The left outer wing of a 1.8 m drone is built as two shells, glued together at the chord plane. This is the lower shell; 40 a year are needed.

Datum: the chord plane at the wing joint, x aft, y outboard.

- Section: x = 6 to 398 at the root, about 15 mm deep; x = 313 to 463 at the tip, y = 657, about 7 mm deep.
- The panel rises 3 degrees outward, but its root meets an upright rib 1.5 mm thick.
- Two level spar sleeves enter at the root: 15.2 mm across at x = 200, 9 mm above the plane, 200 mm long; and 11.2 mm at x = 290, 6.4 mm above, 120 mm long.
- Two 2 mm glass rods lie flush in the underside, from x = 52 to 369 and from 199 to 418.
- An elevon is hinged behind it, and a plate closes the tip.
- A thin film is ironed on outside.
- Lift on the whole panel: 76 N.

Every gram counts.

A mould would serve only 40 shells a year, so I rout this one from a foam block in two set-ups: inside from the flat parting face, then the outer skin.

The block weighs 150 g/l, too much to leave solid. Cells open to the parting face hollow it, under 4 mm of foam. Walls of 3 mm stay between them, 5 mm along the rods, with a solid nose of 12 mm and tail of 14 mm. Beyond y = 432 all the foam behind the rear rod stays solid, as it is too thin there for a cell to save much. The cells are narrow so that the film and thin foam stay supported, and their corners have a ball cutter's radius.

The sleeves are level while the panel rises, so they sink into this shell as they go out. The main groove starts about 26 mm from the joint and ends about 9 mm deep. An 18 mm well at each sleeve's end takes glue.

The rods get slits 2.4 mm wide and 2 mm deep. The root is cut 3 degrees off square, and set back for the rib.

The part in CadQuery (millimetres):

```python
"""Left wing bottom. x runs forward here, so places aft are negative; the parting face is z = 0, and z points up."""

import math
import cadquery as cq

CHORD_Z = 36  # takes the cuts clear of the foam; the shells meet at z = 0
RIB_T = 1.5
DIHEDRAL, PANEL = 3, 657
JOINT_LE = -6
JOINT_TE = -398
TIP_LE = -313
TIP_TE = -463
JOINT_HIGH, TIP_HIGH = -15, -7
JOINT_EDGE = -4
TIP_EDGE = -2
ROD_LINES = {"Front": (-52, -369), "Rear": (-199, -418)}  # x at the joint and at the tip
ROD_D = 2
SLIT_W = 2.4
SPARS = {"Main": (-200, 9, 14, 12, 15.2, 200), "Rear": (-290, 6.4, 10, 8, 11.2, 120)}
SLEEVE_PLAY = 0.04
GLUE_WELL = 18
WEB, ROD_WEB, CELL_R = 3, 5, 6.35
WING_SKIN = (4, 12, 14)
WING_CELLS = [(8, 215, "Front", None, 1), (8, 93, -139, "Front", 2), (96, 150, -188, "Front", 2), (153, 215, -188, "Front", 2), (96, 215, "Rear", -212, 1),
              (24, 70, -278, "Rear", 2), (73, 133, -278, "Rear", 1), (8, 133, None, -302, 2), (136, 215, None, "Rear", 3),
              (218, 432, "Front", None, 1), (218, 432, "Rear", "Front", 2), (218, 432, None, "Rear", 3),
              (435, 649, "Front", None, 1), (435, 540, "Rear", "Front", 2), (543, 649, "Rear", "Front", 2)]
LOWER_CELLS = [(8, 93, -188, -142, 1)]
Z = cq.Vector(0, 0, 1)


def sin(a):
    return math.sin(math.radians(a))


def cos(a):
    return math.cos(math.radians(a))


def mix(a, b, f):
    return a + (b - a) * f


def level(body):
    """Turn a body from the aircraft's axes into those of the left outer wing."""
    return body.rotate((0, 0, 0), (1, 0, 0), -DIHEDRAL)


def skin_point(le, te, high, edge, u):
    """A point of one side of the section: NACA four-digit thickness, opened to a blunt edge."""
    full = 2.969 * math.sqrt(u) - 1.26 * u - 3.516 * u**2 + 2.843 * u**3 - 1.036 * u**4
    return mix(le, te, u), high * full + edge * u * u


def aerofoil(sizes, count=16):
    """(x, z) from the leading edge aft."""
    return [skin_point(*sizes, (k / count) ** 2) for k in range(count + 1)]


def panel_sizes(y):
    f = y / PANEL
    return mix(JOINT_LE, TIP_LE, f), mix(JOINT_TE, TIP_TE, f), mix(JOINT_HIGH, TIP_HIGH, f), mix(JOINT_EDGE, TIP_EDGE, f)


def skin_height(sizes, x):
    le, te, *_ = sizes
    return skin_point(*sizes, (x - le) / (te - le))[1]


def half_section(y):
    spots = [cq.Vector(x, y, high) for x, high in aerofoil(panel_sizes(y))]
    foot = cq.Vector(spots[-1].x, y, 0)
    skin = cq.Edge.makeSpline(spots, parameters=list(range(len(spots))))
    return cq.Wire.assembleEdges([skin, cq.Edge.makeLine(spots[-1], foot), cq.Edge.makeLine(foot, spots[0])])


def rod_plane(line):
    root, tip = ROD_LINES[line]
    along = cq.Vector(tip - root, PANEL, 0).normalized()
    return cq.Plane(origin=(root, 0, 0), xDir=along, normal=along.cross(Z))


def slit_floor(line, ys):
    """Points along the floor of a stiffener rod's slit; the rod lies flush with the skin."""
    floor = []
    for y in ys:
        x = mix(*ROD_LINES[line], y / PANEL)
        p = rod_plane(line).toLocalCoords(cq.Vector(x, y, skin_height(panel_sizes(y), x) + ROD_D))
        floor.append((p.x, p.y))
    return floor


def under_skin(sizes, x, skin):
    """How far from the chord plane the middle of a cell's corner radius may lie here."""
    reach = CELL_R + skin
    return min(abs(high) - math.sqrt(reach**2 - (at - x) ** 2) for at, high in aerofoil(sizes, count=160) if abs(at - x) < reach)


def flat_floor(corners):
    """Four corners, each moved toward the chord plane until they lie in one plane."""
    normal = (corners[2] - corners[0]).cross(corners[3] - corners[1])
    heights = [corner.dot(normal) / normal.z for corner in corners]
    floor = max(heights)
    return [corner + Z * (floor - high) for corner, high in zip(corners, heights)]


def cell_floors(cells, skin, solid_nose, solid_tail):
    """For each cell of a half wing, the four middles of its corner radii."""
    floors = []
    for y0, y1, back, front, count in cells:
        ys = y0 + CELL_R, y1 - CELL_R

        def border(line, y, way):
            if line in ROD_LINES:
                return mix(*ROD_LINES[line], y / PANEL) + way * ROD_WEB / 2
            le, te, *_ = panel_sizes(y)
            return line or (te + solid_tail if way > 0 else le - solid_nose)

        for k in range(count):
            corners = []
            for share, way in ((k / count, 1), ((k + 1) / count, -1)):
                xs = [mix(border(back, y, 1) - WEB / 2, border(front, y, -1) + WEB / 2, share) for y in ys]
                inset = way * (CELL_R + WEB / 2) * math.hypot(1, (xs[1] - xs[0]) / (ys[1] - ys[0]))
                corners += [cq.Vector(x + inset, y, -under_skin(panel_sizes(y), x + inset, skin)) for x, y in zip(xs, ys)][::way]
            floors.append(flat_floor(corners))
    return floors


def cell(floor):
    """A pocket from the parting face with a sloping floor, rounded all over as a ball cutter leaves it."""
    outline = cq.Wire.makePolygon(floor, close=True)
    core = cq.Workplane(obj=cq.Solid.extrudeLinear(outline, [], Z * CHORD_Z))
    return core.shell(CELL_R).union(core)


def sleeve_groove(spar):
    """A sleeve's groove, open toward the chord plane, in the aircraft's axes."""
    x, high, _, _, sleeve, length = SPARS[spar]
    r = (sleeve + SLEEVE_PLAY) / 2
    return (
        cq.Workplane("XZ", origin=(0, -5, 0))
        .moveTo(x - r, high)
        .threePointArc((x, high - r), (x + r, high))
        .lineTo(x + r, high + 3 * r)
        .lineTo(x - r, high + 3 * r)
        .close()
        .extrude(-(length + 9))
    )


def wing_half():
    """The lower half of the left outer wing, in its chord plane."""
    wing = cq.Workplane(obj=cq.Solid.makeLoft([half_section(y) for y in (0, PANEL)], True))
    for floor in cell_floors(WING_CELLS + LOWER_CELLS, *WING_SKIN):
        wing = wing.cut(cell(floor))

    wing = wing.cut(level(cq.Workplane("XZ", origin=(0, RIB_T, 0)).rect(1000, 100).extrude(10)))

    for line in ROD_LINES:
        floor = slit_floor(line, [mix(-2, PANEL + 2, k / 6) for k in range(7)])
        slit = (
            cq.Workplane(rod_plane(line))
            .moveTo(*floor[0])
            .spline(floor[1:], includeCurrent=True)
            .lineTo(floor[-1][0], -CHORD_Z)
            .lineTo(floor[0][0], -CHORD_Z)
            .close()
            .extrude(SLIT_W / 2, both=True)
        )
        wing = wing.cut(slit)

    for spar in SPARS:
        x, high, _, _, sleeve, length = SPARS[spar]
        wing = wing.cut(level(sleeve_groove(spar)))
        end_y = (length + 4) * cos(DIHEDRAL) + high * sin(DIHEDRAL)
        end_z = high * cos(DIHEDRAL) - (length + 4) * sin(DIHEDRAL)
        depth = round(-end_z + sleeve / 2 + 1.7, 1)
        wing = wing.cut(cq.Workplane("XY", origin=(x, end_y, 1)).circle(GLUE_WELL / 2).extrude(-depth))
    return wing


result = wing_half()
```
